The top of the drone's battery tray must be tied to a leg at each end. Datum: the tray's centre, on the line through both legs' axes; u points outward, y along the tray. All the holes below lie at one level, which the battery's end pad crosses.

- Leg: 30 mm tube at u = 0, y = 245, with a 4.5 mm cross hole along u. A half ring on its outer side, with an M4 x 45 bolt, pulls it inward against your part.
- Tray's inner wall: face at u = -36, with 4.5 mm holes at y = 142 and 215.
- Tray's end strap: inner face at y = 150, with a 4.5 mm hole at u = 95.
- Battery: its end pad reaches y = 132, from u = 4 to 89. Guide it, but leave it free to leave outward and upward.

The strap pulls down with up to 75 N; the battery pushes sideways with up to 130 N. Wet, vibrating. 160 a year.

All the neighbours lie around one level, so a flat plate can reach them all. I laser cut it from 8 mm 6061, thick enough for M4 threads in its edges with 2 mm of metal on each side.

The edge beside the battery runs at y = 133, which guides the pad with 1 mm of play, and nothing reaches over the pack. An arm 17 mm wide goes out along it to u = 108 and carries the strap's thread. Even without the sloping rib beside it, the strap's 75 N would bend the inner 10 mm of this arm to only about 80 MPa at its root.

The leg sits in a half-round seat that stops 0.5 mm short of its axis, so the bolt can pull tight. That bolt finds its thread in the 21 mm of metal behind the tube. A three-cornered window saves mass. It stays 17 mm from the back edge, since the threads there are drilled over 11 mm deep.

The model, in CadQuery:

```python
"""Tray tie."""

import cadquery as cq

PITCH = {3: 0.5, 4: 0.7, 5: 0.8, 6: 1, 8: 1.25}  # ISO coarse threads
LEG_D = 30
WAIST_Y = 245
TEE_SPLIT = 0.5
TRAY_T = 2
TRAY_IN = -38
TRAY_HALF = 262
TRAY_END = 152
TIE_T = 8
TIE_IN = 133
TIE_END = 108
TIE_SCREWS = (142, 215)
STRAP_SCREW_U = 95


def plate(points):
    """A plate through corners (x, y), or (x, y, radius) where they are rounded."""
    body = cq.Workplane("XY").polyline([p[:2] for p in points]).close().extrude(TIE_T / 2, both=True)
    for p in points:
        if len(p) > 2:
            body = body.edges(cq.selectors.NearestToPointSelector((*p[:2], 0))).fillet(p[2])
    return body


def drill(body, d, depth, face, *places):
    return body.cut(face.pushPoints(places).circle(d / 2).extrude(depth))


def tap(body, d, depth, face, *places):
    """A blind thread, drilled two pitches deeper."""
    body = drill(body, d, depth, face, *places)
    return drill(body, d - PITCH[d], depth + 2 * PITCH[d], face, *places)


TIE_BACK = TRAY_IN + TRAY_T


def make_tray_tie():
    """Holds the tray's top and its strap to the leg tube, and guides the pack's end with 1 mm of play. Nothing overhangs the pack."""
    edge = TRAY_END - TRAY_T
    tie = plate([(TIE_BACK, TIE_IN), (TIE_END - 8, TIE_IN, 6), (TIE_END, TIE_IN + 4, 2), (TIE_END, edge, 2), (76, edge, 20), (-TEE_SPLIT, WAIST_Y - 21), (-TEE_SPLIT, TRAY_HALF + 2, 1), (TIE_BACK, TRAY_HALF + 2, 2)])
    tie = tie.cut(plate([(TIE_BACK + 17, TIE_IN + 10, 6), (70, TIE_IN + 10, 6), (TIE_BACK + 17, WAIST_Y - 21, 6)]))
    tie = tie.cut(cq.Workplane("XY").center(0, WAIST_Y).circle(LEG_D / 2).extrude(TIE_T, both=True))

    back = cq.Workplane("YZ", origin=(TIE_BACK, 0, 0))
    strap = cq.Workplane("XZ", origin=(0, edge, 0))
    tie = tap(tie, 4, 10, back, *[(y, 0) for y in TIE_SCREWS])
    tie = tap(tie, 4, 10, strap, (STRAP_SCREW_U, 0))
    return drill(tie, 4, -TIE_BACK, back, (WAIST_Y, 0))


result = make_tray_tie()
```
